- One of three planets between a driven sun and a fixed ring gear in a joint actuator.
- Sun: 14 teeth, module 0.3, 20°, profile shift +0.2. Ring: 70 teeth. The planet's pin stands 6.3 mm from the axis.
- It runs on nine loose needles, 1 mm thick and 5 mm long, round a pin of 2.006 mm. Play in the needles: 0.004 mm.
- Thrust washers above and below stand 5.1 mm apart.
- Each mesh carries 145 N at peak, for a second, and a third of that continuously. The planet turns at up to 825 rpm on its pin and reverses often.
- Backlash: 0.012 mm in each mesh.
- Meshed by hand, blind, at assembly. Greased for life.
- 4,500 a year.

With the pin at 6.3 mm and 14 teeth on the sun, 28 teeth fit: 2 × 6.3/0.3 − 14. A shift of −0.2 balances the sun's and keeps that centre distance. The tip diameter is 8.88 mm.

145 N on 5 mm of face gives about 1,520 MPa at the sun, and the bore is itself the needles' outer race. Both surfaces need a hard case, so the gear is 16MnCr5, hobbed, case-hardened, then ground on teeth and bore. Grinding also holds the 0.012 mm of backlash.

The bore is 2.006 + 2 × 1 + 0.004 = 4.01 mm. It leaves 1.76 mm of steel under the tooth roots. The width of 5.0 mm matches the needles and gives 0.05 mm of play at each end. Tooth ends are bevelled so that they find their gaps at assembly, and the bore has 0.1 mm chamfers for the needles.

The model, in build123d:

```python
"""Small planet gear."""

from math import acos, cos, degrees, pi, radians, sin, tan
from build123d import *

SEAT = 0.002  # in the output bearings' inner rings, js5: thin rings bear no more
CLOSE = 0.01  # slid in by hand: the bearings' outer rings, the planet pins' free ends, the carrier's tenons, the rotor's journal
SLIP = 0.02  # slid on or bonded
STATOR_GAP = 0.05  # bonded in the cage's bore, which closes as the flange is shrunk on
EDGE, LEAD_IN = 0.2, 0.3
ROOM = 0.3  # between what turns and what stands
STACK_LEDGE = 0.45
KEY_SLOT = 1.6
KEY_DEPTH = 0.45
FLOOR = 1.5
LAMINATION = 0.35
SHOE, PUNCH_CORNER = 0.5, 0.175
EPOXY, ENAMEL = 0.08, 0.025  # the slot coat; the wire's enamel, on its diameter
WIRE_GAP, WIRE_TAIL = 0.02, 0.5
RIM_WIDTH = 0.8
MAGNET_SHARE = 0.9
MAGNET_OVERHANG = 0.3
BACK_IRON = 1.0
IRON_LIP = 0.5
MAGNET_TAIL = 0.8  # the magnets reach past the back iron's end, down to the Hall sensors
MODULE, PRESSURE_ANGLE, BACKLASH = 0.3, 20, 0.012  # in each mesh; with the needles' play 8.3 arcmin at the large output, 8.7 at the small
TIP_RELIEF = 0.06  # keeps the ring's tips out of the planets' root fillets
PLANETS, PLANET_WIDTH, PLANET_PLAY = 3, 5.0, 0.05
PIN_D = 2.0
PIN_GRIP = 1.6
SHIM = 0.2
NEEDLE_D = 1.0
PIN_OVER, NEEDLE_PLAY = 0.006, 0.004  # the pin is m6, and tight in an H7 hole; the needles' grade is picked for this play
PLANET_BORE = PIN_D + PIN_OVER + 2 * NEEDLE_D + NEEDLE_PLAY
SHOULDER, PRELOAD_SHIM, PLATE = 0.6, 0.3, 3.5
TENON = 1.0
RING_FLANGE = 1.3
SUN_BEARING = (3, 6, 2.5)
ET2216, ET2520 = (16, 22, 4), (20, 25, 4)
HUB_WALL = 0.7
ROTOR_COVER = 0.3
BOARD = 0.6
LEAD_SLOT = (4.8, 1.6)


class Unit:
    """What follows from a size's own numbers."""

    def __init__(self):
        self.home = Location((*self.at, 0))
        # Levels, from the rear cover's floor up
        self.floor_top = self.belly_z + FLOOR
        self.ring_z = self.floor_top - BOARD
        self.ring_flange_top = self.ring_z + RING_FLANGE
        self.lower_bearing_z = self.ring_z + 0.2
        self.shim_z = self.lower_bearing_z + self.bearing[2]
        self.carrier_z = self.shim_z + PRELOAD_SHIM
        self.planet_z = self.carrier_z + SHIM + PLANET_PLAY
        self.plate_z = self.planet_z + PLANET_WIDTH + PLANET_PLAY + SHIM
        self.plate_top, self.tenon_top = self.plate_z + PLATE, self.plate_z + TENON
        self.ring_top = self.plate_z + self.bearing[2]
        self.pin_z = self.carrier_z - PIN_GRIP
        self.sun_bearing_z = self.carrier_z - SUN_BEARING[2]
        self.rotor_bearing_z = self.plate_z + 0.4
        self.hub_z = self.ring_top + SHOULDER + ROOM
        self.hub_floor = self.plate_top + ROOM + HUB_WALL
        self.sun_z, self.sun_top = self.sun_bearing_z + 0.1, self.hub_floor - 0.1
        self.iron_top = self.deck - ROTOR_COVER
        self.magnet_z = self.ring_flange_top + ROOM
        self.iron_z = self.magnet_z + MAGNET_TAIL
        self.stack_z = self.iron_z + MAGNET_OVERHANG
        self.stack_top = self.stack_z + self.laminations * LAMINATION
        self.magnet_top = self.stack_top + MAGNET_OVERHANG
        self.cage_bottom = min(self.stack_z - 0.6, self.flange_z - 0.7)
        self.lead_z = self.stack_top + LEAD_SLOT[1] / 2 + 0.8
        # Radii, from the gears out
        self.sun, self.planet, self.ring = self.teeth
        self.pin_r = MODULE * (self.sun + self.planet) / 2
        self.sun_tip, self.planet_tip = tip_radius(self.sun, self.shift), tip_radius(self.planet, -self.shift)
        self.planet_room = self.planet_tip + 0.2
        self.ring_bore_r = MODULE * (self.ring / 2 - 1 - self.shift) + TIP_RELIEF
        self.spigot_r = self.bearing[0] / 2 + SEAT
        self.shoulder_r = self.bearing[0] / 2 + SHOULDER
        self.pillar_r, self.pillar_inner_r = self.bearing[0] / 2 - 0.1, self.pin_r * 0.6
        self.tenon_r = self.socket_d / 2 - CLOSE
        self.board_r = self.ring_r + 0.1
        self.magnet_r = self.stator_r - self.air_gap
        self.iron_r = self.magnet_r - self.magnet - SLIP
        self.iron_bore_r = self.iron_r - BACK_IRON
        self.lip_r = self.iron_bore_r - IRON_LIP
        self.cover_screw_r = (self.hub_r + 0.05 + self.head_r) / 2
        self.shoe_r = self.stator_r + SHOE
        self.rim_r = self.slot_r + RIM_WIDTH
        self.yoke_r = self.cage_bore_r - STATOR_GAP
        self.ledge_r = self.cage_bore_r - STACK_LEDGE
        self.cover_r = self.flange_r + self.cover_proud
        self.flat_r = rim_radius(self, self.rear) - 0.7  # seat of the lead clip
        # A coil: its two layers' distances from the tooth's middle, and the level at which its half-round heads begin
        self.wire_pitch = self.wire + ENAMEL
        self.layers = [self.tooth / 2 + EPOXY + self.wire_pitch / 2 + k * (self.wire + WIRE_GAP) for k in range(2)]
        self.coil_half = self.layers[1] + self.wire / 2
        self.head_z = self.coil_top - self.coil_half
        # Angles
        self.slots = len(self.winding)
        self.slot_pitch = 360 / self.slots
        self.tooth_angles = around(self.slots, self.tooth_angle)
        self.key_angle = self.tooth_angles[self.key_tooth]
        self.lead_slot = self.tooth_angles[self.lead_tooth] + self.slot_pitch / 2  # the stator's slot behind the leads' way out
        self.thermistor_slot = self.lead_slot - 2 * self.slot_pitch
        self.magnet_arc = MAGNET_SHARE * 360 / self.poles
        meshes = self.sun + self.ring  # a planet fits in at so many places round the sun
        self.planet_angles = [self.hub_angle + round(k * meshes / PLANETS) * 360 / meshes for k in range(PLANETS)]
        self.pillar_angles = [(a + b) / 2 for a, b in zip(self.planet_angles, [*self.planet_angles[1:], self.hub_angle + 360])]


def around(count, first=0):
    return [first + k * 360 / count for k in range(count)]


def polar(r, angle):
    return r * cos(radians(angle)), r * sin(radians(angle))


def tip_radius(teeth, shift):
    return MODULE * (teeth / 2 + 1 + shift)


def rim_radius(s, angle):
    return s.pad_r if any((angle - start) % 360 < end - start for start, end in s.pads) else s.flange_r


class Large(Unit):
    name, at, length, grams = "Large", (39.8, 0), 22.5, 190
    rated, peak, no_load_rpm = 2.5, 7.5, 320
    # Base: pads, tabs and feet run from one angle to another, tabs and feet to a level
    flange_r, pad_r, cover_proud, foot_r = 30.9, 32.1, 0.1, 29.2
    cover_z, flange_z, flange_top = 3.2, 4.2, 9.8
    pads, cover_pads, run_outs = [(-141, -122), (-67, -50), (39, 58), (113, 130)], [], ()
    tabs = [(-115, -87, 5.7), (-87, -70, 4.7), (-44, 2, 5.8), (68, 112, 5.7), (164, 198, 5.8), (198, 215, 4.7)]
    feet = [(-115, -109, 1.7), (-28, -22, 1.7), (97, 103, 1.7), (150, 156, 1.7)]
    post_r, posts, threaded_posts, bushes = 28.7, (-131, 49), (-61, 119), (-131, 49)
    side_post_r, side_posts, studs = 28.45, (-8, 170), (-73, 107)
    hole_r, cover_screws, m3_holes = 28.8, (-180, -144, -95, -18, 34, 93, 140), ()
    mounts = (-123, -49, 57, 131)
    side_screws, side_screw_z, side_screw_l = (-55.5, 42, 124.5), 7.4, 6
    belly_r, belly_z, belly_edge = 25.8, 1.7, 0
    # Cage and orange ring. Windows are (angle, width), each with its like opposite; the leads leave in place of one
    cage_r, cage_bore_r, cage_z, cage_top, orange_r, orange_hole, seam = 26.25, 23.55, 12.5, 20.9, 26.5, None, None
    skirt_r, register_r = 25.85, 24.45
    bore_edge = EDGE
    windows = [(-101, 7.6), (-80, 7.8), (-56, 5.8), (-41, 4.7), (-25.5, 6.0), (-9, 5.4), (10, 8.4), (30, 5.6), (44, 3.5), (59, 6.8)]
    window_z, window_top, stepped, rear, vents, vent_z = 13.3, 18.7, (-80,), 79, (-68.5, 111.5), 19.6
    top_holes = (-172, -153, -128, -109, -90, -72, -50, -28, -5, 11, 32, 53, 72, 91, 108, 131, 142, 153, 171)
    top_hole_d, spot_holes, top_pockets, top_notches = 1.6, (), (22,), (-18,)
    # Hub
    hub_r, hub_bore_r, hub_circle, hub_angle, pilot_ring_h = 13.8, 6.7, 20, -92, 1.7
    deck, head_r, cover_screw_angle, cover_seam = 20.3, 15.7, -88, -96
    # Stator
    tooth_angle, stator_r, slot_r, coil_top, wire, turns = -96.5, 16.1, 22.25, 20.2, 0.5, 20
    winding, parallel = "AaAaACcCcCBbBbaAaAacCcCBbBbB", {2: 16}  # lower case: connected the other way round
    laminations, tooth, slot_mouth, key_tooth, lead_tooth = 27, 1.4, 1.2, 9, 13
    # Rotor and gears
    poles, air_gap, magnet = 30, 0.25, 1.05
    teeth, shift, bearing = (11, 33, 77), 0.4, ET2520
    ring_r, ring_screw_r, ring_flange_r = 13.55, 15.0, 16.3
    pillar_screw_r, pillar_thread, socket_d = 7.9, 2.0, 3.0
    output_circle, output_thread, output_depth = 15, 2.5, 5.0


class Small(Unit):
    name, at, length, grams = "Small", (-23.9, -3), 20.5, 140
    rated, peak, no_load_rpm = 1.8, 5.5, 330
    # Base
    flange_r, pad_r, cover_proud, foot_r = 26.5, 27.4, 0.1, 26.6
    cover_z, flange_z, flange_top = 3.8, 4.6, 9.3
    pads = cover_pads = [(-76, 266)]
    run_outs = (-91,)  # a flat by which the rim runs smoothly into its one relief
    tabs = [(-142.5, -129, 6.7), (-98.5, -96, 6.3), (-96, -77, 5.5), (-40, -23, 6.4), (60, 77, 6.4), (185, 197, 6.4)]
    feet = [(-142.5, -139.5, 3.2), (-40, -34, 2.2), (60, 68, 2.2), (142, 150, 2.2)]
    post_r, posts, threaded_posts, bushes = 25.35, (-65, -12, 52, 135), (), ()
    side_post_r, side_posts, studs = None, (), ()
    hole_r, cover_screws, m3_holes = 25.0, (-139, -44, 15, 82, 157), (-110, 40, 179)
    mounts = ()
    side_screws, side_screw_z, side_screw_l = (-120, 31, 124), 7.1, 5
    belly_r, belly_z, belly_edge = 22.2, 0.2, 1.3
    # Cage and orange ring
    cage_r, cage_bore_r, cage_z, cage_top, orange_r, orange_hole, seam = 23.0, 20.7, 11.7, 18.5, 23.15, (-126.5, 1.0), (-126, -1.6)
    skirt_r, register_r = 22.7, 21.3
    bore_edge = LEAD_IN
    windows = [(-102, 7.6), (-80, 6.0), (-57, 4.4), (-45, 1.8), (-32, 5.6), (-1, 8.2), (21.5, 3.4), (38, 5.0), (54, 2.4)]
    window_z, window_top, stepped, rear, vents, vent_z = 12.3, 16.6, (), 100, (-67, 113), 17.5
    top_holes = (-170, -151, -119, -106, -71, -46, -24, -4, 14, 30, 40, 59, 79, 101, 153, 171)
    top_hole_d, spot_holes, top_pockets, top_notches = 1.4, (-89, 123), (-37, 133), (140,)
    # Hub
    hub_r, hub_bore_r, hub_circle, hub_angle, pilot_ring_h = 12.05, 5.95, 17.2, -90, 1.5
    deck, head_r, cover_screw_angle, cover_seam = 18.4, 13.9, -80, None
    # Stator
    tooth_angle, stator_r, slot_r, coil_top, wire, turns = -87, 14.3, 19.7, 18.1, 0.45, 19
    winding, parallel = "AaAacCcCcbBbBAaAacCcCBbBbB", {5: 18, 11: 24}
    laminations, tooth, slot_mouth, key_tooth, lead_tooth = 28, 1.5, 1.1, 8, 13
    # Rotor and gears
    poles, air_gap, magnet = 28, 0.2, 1.1
    teeth, shift, bearing = (14, 28, 70), 0.2, ET2216
    ring_r, ring_screw_r, ring_flange_r = 11.8, 13.2, 14.5
    pillar_screw_r, pillar_thread, socket_d = 6.2, 1.6, 2.5
    output_circle, output_thread, output_depth = 12, 2.0, 4.0


LARGE, SMALL = SIZES = Large(), Small()


def corners(section):
    """A section's points, with each chamfer opened into two."""
    points = []
    for before, here, after in zip(section[-1:] + section[:-1], section, section[1:] + section[:1]):
        at = Vector(*here[:2])
        ends = [at + (Vector(*p[:2]) - at).normalized() * here[2] for p in (before, after)] if len(here) > 2 else [at]
        points += [(p.X, p.Y) for p in ends]
    return points


def half_section(section):
    with BuildSketch(Plane.XZ) as sketch:
        Polygon(*corners(section), align=None)
    return sketch.sketch


def sector(inner, outer, start, end, z):
    with BuildSketch(Plane.XY.offset(z)) as sketch:
        with BuildLine():
            CenterArc((0, 0), inner, start, end - start)
            CenterArc((0, 0), outer, start, end - start)
            Line(polar(inner, start), polar(outer, start))
            Line(polar(inner, end), polar(outer, end))
        make_face()
    return sketch.sketch


def flank(teeth, shift, inner, outer, thinning, steps=2):
    """Half of an involute tooth, root to tip: (radius, degrees from the tooth's middle)."""
    angle, pitch = radians(PRESSURE_ANGLE), MODULE * teeth / 2
    base = pitch * cos(angle)
    involute = lambda a: tan(a) - a
    half = (MODULE * (pi / 2 + 2 * shift * tan(angle)) - thinning) / (2 * pitch) + involute(angle)
    start = max(base, inner)
    radii = ([inner] if inner < base else []) + [start + (outer - start) * k / steps for k in range(steps + 1)]
    return [(r, degrees(half - involute(acos(min(base / r, 1))))) for r in radii]


def outer_flank(teeth, shift):
    tip = tip_radius(teeth, shift)
    return flank(teeth, shift, tip - 2.25 * MODULE, tip, BACKLASH / 2)


def toothed(teeth, side, z, first=0):
    with BuildSketch(Plane.XY.offset(z)) as sketch:
        with BuildLine():
            for angle in around(teeth, first):
                rising, falling = ([polar(r, angle + way * a) for r, a in side] for way in (-1, 1))
                for points in (rising, falling):
                    ThreePointArc(*points[-3:])
                    if len(points) > 3:
                        Line(*points[:2])
                ThreePointArc(rising[-1], polar(side[-1][0], angle), falling[-1])
                ThreePointArc(falling[0], polar(side[0][0], angle + 180 / teeth), polar(side[0][0], angle + 360 / teeth - side[0][1]))
        make_face()
    return sketch.sketch


def shoe_half(s):
    return s.stator_r * sin(pi / s.slots) - s.slot_mouth / 2


def lamination_teeth(s):
    """Corners of the teeth, counter-clockwise. The slot's floor lies square to each tooth, so that its coil fills it to the end."""
    half, horn = s.tooth / 2, shoe_half(s)
    side = [(s.slot_r, s.coil_half), (s.slot_r, half), (s.shoe_r, half), (s.shoe_r, horn), ((s.stator_r**2 - horn**2) ** 0.5, horn)]
    tooth = [(x, -y) for x, y in side] + side[::-1]
    return [[Vector(x, y).rotate(Axis.Z, angle) for x, y in tooth] for angle in s.tooth_angles]


def lamination_blank(s):
    with BuildSketch() as sketch:
        Circle(s.yoke_r)
        with PolarLocations(s.yoke_r, 1, s.key_angle):  # keyway, behind a tooth
            RectangleRounded(2 * KEY_DEPTH, KEY_SLOT, PUNCH_CORNER, mode=Mode.SUBTRACT)
    return sketch.sketch


def make_lamination(s, thick=LAMINATION):
    teeth = lamination_teeth(s)
    with BuildPart() as lamination:
        with BuildSketch(mode=Mode.PRIVATE) as bore:
            with BuildLine():
                for tooth, following in zip(teeth, teeth[1:] + teeth[:1]):
                    Polyline(*tooth[:5])
                    RadiusArc(tooth[4], tooth[5], -s.stator_r)
                    Polyline(*tooth[5:], following[0])
            make_face()
            fillet([v for v in bore.vertices() if Vector(v).length < Vector(s.slot_r, s.tooth).length], PUNCH_CORNER)
        with BuildSketch():
            add(lamination_blank(s))
            add(bore.sketch, mode=Mode.SUBTRACT)
        extrude(amount=thick)
    return lamination.part


def coil_legs(s):
    """Where the wire runs up and down beside a tooth on +x, leg by leg: one layer goes in toward the shoe, and the second comes back."""
    outer, inner = s.slot_r - EPOXY - s.wire_pitch / 2, s.shoe_r + EPOXY + s.wire_pitch / 2
    places = [outer + (inner - outer) * k / (s.turns - 1) for k in range(s.turns)]
    legs = [(x, s.layers[0]) for x in places] + [(x, s.layers[1]) for x in places[::-1]]
    return [(x, y * (-1) ** (k + 1)) for k, (x, y) in enumerate(legs)]


def make_coil(s):
    """One wire, wound by hand round an iron tooth and the insulator on it. It goes in through the slot's mouth; once the coil meets
    its neighbour, the last turns are threaded through the slot from its ends."""
    legs, low, high = coil_legs(s), s.stack_z, s.head_z
    with BuildPart() as coil:
        with BuildLine() as path:
            for k, leg in enumerate(legs):
                Line((*leg, low - WIRE_TAIL * (k in (0, len(legs) - 1))), (*leg, high))
            for k, (leg, following) in enumerate(zip(legs, legs[1:])):
                z, way = (low, -1) if k % 2 else (high, 1)
                TangentArc((*leg, z), (*following, z), tangent=(0, 0, way))
        with BuildSketch(Plane((*legs[0], low - WIRE_TAIL))):
            Circle(s.wire / 2)
        sweep(path=path.wire())
    return coil.part


def make_magnet(s):
    with BuildPart() as magnet:
        extrude(sector(s.magnet_r - s.magnet, s.magnet_r, -s.magnet_arc / 2, s.magnet_arc / 2, 0), s.magnet_top - s.magnet_z, (0, 0, 1))
    return magnet.part


def tooth_ends(tip, z, way):
    """What a lead-in takes off the teeth at the face z, which looks up (1) or down (-1)."""
    return half_section([(tip - 2 * EDGE, z + way * EDGE), (tip + EDGE, z + way * EDGE), (tip + EDGE, z - 2 * way * EDGE)])


def make_planet(s):
    with BuildPart() as planet:
        extrude(toothed(s.planet, outer_flank(s.planet, -s.shift), 0), PLANET_WIDTH, (0, 0, 1))
        with Locations((0, 0, PLANET_WIDTH)):
            Hole(PLANET_BORE / 2)
        chamfer(planet.edges().filter_by(GeomType.CIRCLE).filter_by(lambda edge: edge.is_closed), 0.1)
        for z, way in ((0, -1), (PLANET_WIDTH, 1)):
            revolve(tooth_ends(s.planet_tip, z, way), Axis.Z, mode=Mode.SUBTRACT)
    return planet.part


S = SMALL
lamination, coil, magnet, planet = ({s: make(s) for s in SIZES} for make in (make_lamination, make_coil, make_magnet, make_planet))

result = planet[S]
```
